- Packing machine's cabinet skin: top, control slope, front. Wiped daily; 300 a year.
- Origin: front face, mid-width, floor (mm).
- Tray inside 867×497, seat z 68. Top z 845; slope from x -150 to z 735 in front.
- Side panels lie flush, edges 51.5 inside this outline. Rear panel screws: z 804, at y 0/±195/±225 behind and x -843 on both sides.
- Filler with 300 N of paste, on cross ribs: M6 at x -833/-193, y -54/222. Its cable gland: M25 at x -760, y 150.
- Earth stud: M6 through the top at x -397, y -180.
- Film stand: M8, both sides, x -19, z 596/696.
- Slope: console opening 113×146 at y -156, its screws 96×155 apart.
- Front, about y 84: arm openings 30×44 at ±71, z 584, and 57×53 at ±82.5, z 324.5; shaft slot 58×20, z 444; frame M8 ±66, z 651 and ±102, z 553; former M8 ±46, z 716; guard hooks ±119.4, z 302/370; guard screws ±108, z 282; frame M5 ±30, z 426; former M5 at 0, z 666; lead grommets, hole 12, ±55, z 528.
- Chute: slots 6×88 in the front at y 65/127, z 142 to 230.
- Buttons 22.5 at y -174/-130, z 636; switch 22×28 at y -130, z 570; release handle's bush, M14 with flats 12.5 apart, at y -157, z 395.
- Sockets, side -y, z 820: 27.5×31 at x -377, its screws 40 apart; 24×23 at x -317.

Top, slope and front are wiped daily, so I make them from one sheet, with no joint across them to hold paste. It is 1.2 mm stainless 304, cut by laser and folded on the brake. At 300 a year that needs no press tool, and every opening is cut while the blank is flat.

Flanges 50 wide run down both sides and across the rear. They stiffen the edges, and the side panels sit flush inside them with a 1.5 mm gap. The side flanges are folded while each side is still straight, and the two knees last. At the knees the flanges would run into each other, so they are mitred there, at 18 and 27 degrees, and welded.

The slope drops 110 over 150, which tilts the console 36 degrees toward the operator. The skin can stay at 1.2 mm under the filler because its bolts go through the cross ribs, which stiffen it there.

CAD program (FreeCAD, mm):

```python
"""Hood. Top, control slope and front in one sheet; the flanges are mitred and welded at the knees."""

import FreeCAD as App
import Part
from FreeCAD import Vector
from math import atan2, cos, degrees, radians, sin, tan

X = Vector(1, 0, 0)
Y = Vector(0, 1, 0)
Z = Vector(0, 0, 1)
NEAR, FAR = -1, 1  # the door side and the other one
SIDES = (NEAR, FAR)
CLEAR = {3: 3.4, 4: 4.5, 5: 5.5, 6: 6.6, 8: 9, 10: 11}
SKIN_PILOT, SKIN_CLEAR = 3.3, 5  # holes for the 4.2 tapping screws
SKIN = 1.2
STOUT = 1.5
TRAY_L = 870
TRAY_W = 500
TRAY_Z = 65
CAB_L, HALF_W = TRAY_L - 2 * STOUT, TRAY_W / 2 - STOUT
FLOOR_Z, KNEE_Z, TOP_Z, SLOPE_RUN = TRAY_Z + STOUT, 735, 845, 150
SLOPE = degrees(atan2(TOP_Z - KNEE_Z, SLOPE_RUN))
BORDER = 50
LINTEL_Z = TOP_Z - BORDER
HOOD_SCREW_X, HOOD_SCREW_Z, HOOD_SCREW_YS = -843, 804, (-225, -195, 0, 195, 225)
HOOD_TAB, HOOD_TAB_GAP, HOOD_SLOT_L = (38, 32), 0.8, 12  # the side flanges turn the rear corners, and meet the rear flange in a slanted seam
SOCKET_Z, INLET_X, OUTLET_X, SIDE_PLUG_X = 820, -377, -317, -265
INLET_CUTOUT = (27.5, 31)
INLET_PITCH = 40
OUTLET_CUTOUT = (24, 23)
ROCKER_L = 28
ROCKER_W = 22
BUTTON_D = 22
LEAD_HOLE = 12
PLUG_HOLE = 15
SPARE_HOLES = ((-173, 14), (-224, 18), (-274, 18))
EARTH_X, EARTH_Y = -397, -180
BUTTON_Z, START_Y, STOP_Y, ROCKER_Z = 636, -174, -130, 570
CONSOLE_Y = -156
CONSOLE_CUTOUT = (113, 146)
CONSOLE_HOLES = (96, 155)
SLOPE_PLUG_Y, SLOPE_PLUG_V = 108, 12
CHUTE_SLOT_YS, CHUTE_SLOT_Z = (65, 127), (142, 230)
CORNER_SCREW_AT = (0, -226, 270)
FILLER_CABLE_HOLE = (-760, 150)
GLAND_M = 25
LINE_Y = 84
GUARD_W = 240
GUARD_Z = (275, 391)
GUARD_HOOK_ZS = (302, 370)
GUARD_LOCK_Y = 108
GUARD_LOCK_H = 14
FRAME_BOLT_SPOTS = [(s * y, z) for y, z in ((66, 651), (102, 553)) for s in SIDES]
FRAME_SCREW_SPOTS = [(s * 30, 426) for s in SIDES]
ARM_H = 40
SEAL_Z = 584
JAW_Z = 320
LEAD_ROOM = 9
SEAL_WINDOW = (56, 86)
JAW_WINDOW = (54, 111)
LEAD_HOLE_Y, LEAD_HOLE_Z = 55, 528
LEAD_SPOTS = [(s * LEAD_HOLE_Y, LEAD_HOLE_Z) for s in SIDES]
PULL_Z = 444
PULL_D = 36
HANDLE_Y = -157
HANDLE_Z = 395
BUSH_FLATS = 12.5
FORMER_STUD_Y = 46
FORMER_STUD_Z = 716
TILT_STUD_Z = 666
STAND_X = -19
STAND_BOLT_ZS = (596, 696)
STRAP_XS = (-833, -193)
STRAP_BOLT_Y = 138


def place(at, way=Z, across=None):
    """A frame at a point, its z along way and its x along across."""
    across = across or (Y if abs(way.x) > 0.99 else X)
    return App.Placement(Vector(at), App.Rotation(across, way.cross(across), way, "ZXY"))


SLOPE_WAY = Vector(sin(radians(SLOPE)), 0, cos(radians(SLOPE)))
SLOPE_FRAME = place((-SLOPE_RUN / 2, 0, (TOP_Z + KNEE_Z) / 2), SLOPE_WAY, Y)
CONSOLE = place((-SLOPE_RUN / 2, CONSOLE_Y, (TOP_Z + KNEE_Z) / 2), SLOPE_WAY, Y)


def corners(length, width, z=0):
    return [Vector(a * length / 2, b * width / 2, z) for a in SIDES for b in SIDES]


def drill(d, depth, points, way=Z):
    return [Part.makeCylinder(d / 2, depth, Vector(point), way) for point in points]


def pad(length, width, height, radius, frame):
    """A rectangle with round corners, raised from a frame."""
    if 2 * radius >= min(length, width):
        along, across = (X, Y) if length > width else (Y, X * -1)
        tip, side = along * (max(length, width) / 2), across * (min(length, width) / 2)
        end = along * ((max(length, width) - min(length, width)) / 2)
        outline = [
            Part.LineSegment(end * -1 - side, end - side),
            Part.Arc(end - side, tip, end + side),
            Part.LineSegment(end + side, side - end),
            Part.Arc(side - end, tip * -1, end * -1 - side),
        ]
        solid = Part.Face(Part.Wire([curve.toShape() for curve in outline])).extrude(Z * height)
    else:
        solid = Part.makeBox(length, width, height, Vector(-length / 2, -width / 2, 0))
        if radius:
            solid = solid.makeFillet(radius, [e for e in solid.Edges if e.BoundBox.ZLength > height / 2])
    return solid.transformed(frame.toMatrix())


def prism(points, along):
    return Part.Face(Part.makePolygon([*points, points[0]])).extrude(along)


def flange(start, end, inward, way, leg, t, mitres=(0, 0)):
    """A square bend of inner radius t along an outer corner line, and its leg; mitres narrow the leg."""
    start, line = Vector(start), Vector(end) - Vector(start)
    length = line.Length
    along = line * (1 / length)
    centre = start + (inward + way) * (2 * t)
    middle = (inward + way) * cos(radians(45))
    outer = Part.Arc(centre - inward * (2 * t), centre - middle * (2 * t), centre - way * (2 * t))
    inner = Part.Arc(centre - way * t, centre - middle * t, centre - inward * t)
    section = [
        outer,
        Part.LineSegment(centre - way * (2 * t), centre - way * t),
        inner,
        Part.LineSegment(centre - inward * t, centre - inward * (2 * t)),
    ]
    bend = Part.Face(Part.Wire([curve.toShape() for curve in section])).extrude(line)
    first, last = ((leg - 2 * t) * tan(radians(mitre)) for mitre in mitres)
    outline = [(0, 2 * t), (length, 2 * t), (length - last, leg), (first, leg)]
    return [bend, prism([start + along * s + way * h for s, h in outline], inward * t)]


def side_outline(inset, rear, bottom):
    """The cabinet's side, drawn in by inset along its top, slope and front."""
    upper, lower = tan(radians(SLOPE / 2)), tan(radians(45 - SLOPE / 2))
    return [(rear, bottom), (-inset, bottom), (-inset, KNEE_Z - inset * lower), (-SLOPE_RUN - inset * upper, TOP_Z - inset), (rear, TOP_Z - inset)]


bend, foot = 2 * SKIN, FLOOR_Z + STOUT
upper, lower = SLOPE / 2, 45 - SLOPE / 2
upper_back, lower_back = (bend * tan(radians(mitre)) + 0.2 for mitre in (upper, lower))
downhill = App.Rotation(Y, SLOPE).multVec(X)

section = side_outline(0, bend - CAB_L, foot)[1:] + side_outline(SKIN, bend - CAB_L, foot)[:0:-1]
sheet = prism([Vector(x, bend - HALF_W, z) for x, z in section], Y * (2 * (HALF_W - bend)))
for inset in (0, SKIN):
    knees = [Vector(x, 0, z) for x, z in side_outline(inset, 0, 0)[2:4]]
    sheet = sheet.makeFillet(bend - inset, [e for e in sheet.Edges if any((e.CenterOfMass - knee).Length < 0.01 for knee in knees)])

flanges = flange((-CAB_L, bend - HALF_W, TOP_Z), (-CAB_L, HALF_W - bend, TOP_Z), X, Z * -1, BORDER, SKIN)
cuts = []
for s in SIDES:
    wide, deep = HOOD_TAB
    flanges += flange((-CAB_L, s * HALF_W, TOP_Z - 2 * bend), (-CAB_L, s * HALF_W, LINTEL_Z), X, Y * -s, wide, SKIN)
    seam = [(bend, bend), (2 * bend, 2 * bend), (wide + HOOD_TAB_GAP, deep - HOOD_TAB_GAP), (wide + HOOD_TAB_GAP, BORDER), (wide, BORDER), (wide, deep), (bend, 2 * bend)]
    cuts.append(prism([Vector(-CAB_L, s * (HALF_W - u), TOP_Z - v) for u, v in seam], X * SKIN))
    brow, knee = Vector(-SLOPE_RUN, s * HALF_W, TOP_Z), Vector(0, s * HALF_W, KNEE_Z)
    flanges += flange((bend - CAB_L, s * HALF_W, TOP_Z), brow - X * upper_back, Y * -s, Z * -1, BORDER, SKIN, (0, upper))
    flanges += flange(brow + downhill * upper_back, knee - downhill * lower_back, Y * -s, SLOPE_WAY * -1, BORDER, SKIN, (upper, lower))
    flanges += flange(knee - Z * lower_back, (0, s * HALF_W, foot), Y * -s, X * -1, BORDER, SKIN, (lower, 0))
    cuts += drill(CLEAR[8], SKIN, [(STAND_X, s * HALF_W, z) for z in STAND_BOLT_ZS], Y * -s)
    cuts += drill(SKIN_CLEAR, SKIN, [(HOOD_SCREW_X, s * HALF_W, HOOD_SCREW_Z)], Y * -s)

# flanges: screw slots, sockets and spare cable holes
for y in HOOD_SCREW_YS:
    cuts.append(pad(SKIN_CLEAR, HOOD_SLOT_L, SKIN, SKIN_CLEAR / 2, place((-CAB_L, y, HOOD_SCREW_Z), X)))
cuts.append(pad(*INLET_CUTOUT, SKIN, 1, place((INLET_X, -HALF_W, SOCKET_Z), Y)))  # IEC 60320 C14 inlet with fuse
cuts += drill(2.3, SKIN, [(INLET_X + s * INLET_PITCH / 2, -HALF_W, SOCKET_Z) for s in SIDES], Y)
cuts.append(pad(*OUTLET_CUTOUT, SKIN, 0.5, place((OUTLET_X, -HALF_W, SOCKET_Z), Y)))
cuts += drill(PLUG_HOLE, SKIN, [(SIDE_PLUG_X, -HALF_W, SOCKET_Z)], Y)
for x, d in SPARE_HOLES:
    cuts += drill(d, SKIN, [(x, HALF_W, SOCKET_Z)], Y * -1)

# top
cuts += drill(CLEAR[6], SKIN, [(EARTH_X, EARTH_Y, TOP_Z)] + [(x, LINE_Y + s * STRAP_BOLT_Y, TOP_Z) for x in STRAP_XS for s in SIDES], Z * -1)
cuts += drill(GLAND_M + 0.3, SKIN, [(*FILLER_CABLE_HOLE, TOP_Z)], Z * -1)

# slope
cuts.append(pad(*CONSOLE_CUTOUT, SKIN + 1, 3, place(CONSOLE.multVec(Vector(0, 0, -SKIN - 0.5)), SLOPE_WAY, Y)))
cuts += drill(CLEAR[3], 3 * SKIN, [CONSOLE.multVec(spot) for spot in corners(*CONSOLE_HOLES, -1.5 * SKIN)], SLOPE_WAY)
cuts += drill(PLUG_HOLE, 3 * SKIN, [SLOPE_FRAME.multVec(Vector(SLOPE_PLUG_Y, SLOPE_PLUG_V, -1.5 * SKIN))], SLOPE_WAY)

# front: controls
cuts += drill(BUTTON_D + 0.5, SKIN, [(0, y, BUTTON_Z) for y in (START_Y, STOP_Y)], X * -1)  # 22 mm control devices
cuts.append(pad(ROCKER_W, ROCKER_L, SKIN, 0.5, place((-SKIN, STOP_Y, ROCKER_Z), X)))
bush = Part.makeCylinder(7.1, SKIN, Vector(-SKIN, HANDLE_Y, HANDLE_Z), X)
flats = Part.makeBox(SKIN, BUSH_FLATS + 0.2, 15, Vector(-SKIN, HANDLE_Y - (BUSH_FLATS + 0.2) / 2, HANDLE_Z - 7.5))
cuts.append(bush.common(flats))
cuts += drill(2.3, SKIN, [CORNER_SCREW_AT], X * -1)

# front: bag maker
# openings for the four arms and the two pull shafts
for s in SIDES:
    for (inner, outer), z, above in ((SEAL_WINDOW, SEAL_Z, 0), (JAW_WINDOW, JAW_Z, LEAD_ROOM)):
        cuts.append(pad(outer - inner, ARM_H + 4 + above, SKIN, 1, place((-SKIN, LINE_Y + s * (inner + outer) / 2, z + above / 2), X)))
cuts.append(pad(PULL_D + 22, 20, SKIN, 10, place((-SKIN, LINE_Y, PULL_Z), X)))
cuts += drill(CLEAR[8], SKIN, [(0, LINE_Y + y, z) for y, z in FRAME_BOLT_SPOTS + [(s * FORMER_STUD_Y, FORMER_STUD_Z) for s in SIDES]], X * -1)
cuts += drill(CLEAR[5], SKIN, [(0, LINE_Y + y, z) for y, z in FRAME_SCREW_SPOTS + [(0, TILT_STUD_Z)]], X * -1)
cuts += drill(LEAD_HOLE, SKIN, [(0, LINE_Y + y, z) for y, z in LEAD_SPOTS], X * -1)
cuts += drill(SKIN_PILOT, SKIN, [(0, LINE_Y + s * GUARD_LOCK_Y, GUARD_Z[0] + GUARD_LOCK_H / 2) for s in SIDES], X * -1)
for s in SIDES:
    for z in GUARD_HOOK_ZS:
        cuts.append(pad(3, 35, SKIN, 0, place((-SKIN, LINE_Y + s * (GUARD_W - SKIN) / 2, z + 17.5), X)))
for y in CHUTE_SLOT_YS:
    cuts.append(pad(6, CHUTE_SLOT_Z[1] - CHUTE_SLOT_Z[0], SKIN, 3, place((-SKIN, y, sum(CHUTE_SLOT_Z) / 2), X)))

hood = sheet.multiFuse(flanges).removeSplitter()
result = hood.cut(cuts)
Part.show(result)
```
